The rotor of our small two-pole induction motor is a stack 48 long, and this is its sheet: 288,000 a year. It is pressed on a knurled shaft seat of 26.08 diameter. It turns inside a stator with a 46 bore and 24 slots, and the shaft may sit up to 0.1 off centre.

Aluminium is die cast through the stack to form the rotor's conductors, and none may escape at the outside. The sheets are turned slightly against each other along the stack. The motor has to start against heavy unbalance weights on low mains, so starting torque comes before efficiency. There is no fan.

Starting torque comes first, so the conductor slots are slim: a small section has more resistance, which helps the motor to start. Each is 3.2 wide at its outer end and 2.3 at its inner end, with both ends round, 13.4 mm² in all. There are 18 of them, a different number from the stator's 24, so the two sets never all line up.

The slots are closed. A bridge of 1.0 to the outside keeps the cast aluminium in. Inside them 3.35 of steel is left to the bore.

The outside is 45.4, which leaves an air gap of 0.3, three times the possible offset. The bore is 26, for 0.08 of interference on the seat. The sheet is 0.5 electrical steel M400-50A with an insulating coat, to limit heat. Bore and outside are stamped in one stroke, and the finished rotor is skimmed to 45.4 between centres so that it runs true. The program draws the sheet as skimmed, with nothing left to take off: the die must stamp the outside at 45.8, which gives 0.2 all round for skimming.

The part in CadQuery (millimetres):

```python
"""Rotor lamination, with its outside as skimmed; it is stamped 0.4 larger in diameter."""

from math import asin, cos, sin
import cadquery as cq

LAM_T = 0.5
STATOR_BORE = 46
AIR_GAP = 0.3
ROTOR_D, ROTOR_BORE = STATOR_BORE - 2 * AIR_GAP, 26
BARS, BAR_HEAD, BAR_FOOT = 18, (20.1, 3.2), (17.5, 2.3)  # slim, for starting torque: radius to the centre and width of each end


def bar():
    (head, wide), (foot, narrow) = BAR_HEAD, BAR_FOOT
    lean = asin((wide - narrow) / 2 / (head - foot))
    outer, inner = [(x - d / 2 * sin(lean), d / 2 * cos(lean)) for x, d in (BAR_HEAD, BAR_FOOT)]
    return (
        cq.Workplane("XY")
        .moveTo(*inner)
        .lineTo(*outer)
        .threePointArc((head + wide / 2, 0), (outer[0], -outer[1]))
        .lineTo(inner[0], -inner[1])
        .threePointArc((foot - narrow / 2, 0), inner)
        .close()
        .extrude(LAM_T)
    )


slot = bar().val()
slots = cq.Workplane("XY").polarArray(0, 0, 360, BARS).eachpoint(lambda loc: slot.moved(loc))

lamination = (
    cq.Workplane("XY")
    .circle(ROTOR_D / 2)
    .circle(ROTOR_BORE / 2)
    .extrude(LAM_T)
    .cut(slots)
)

result = lamination
```
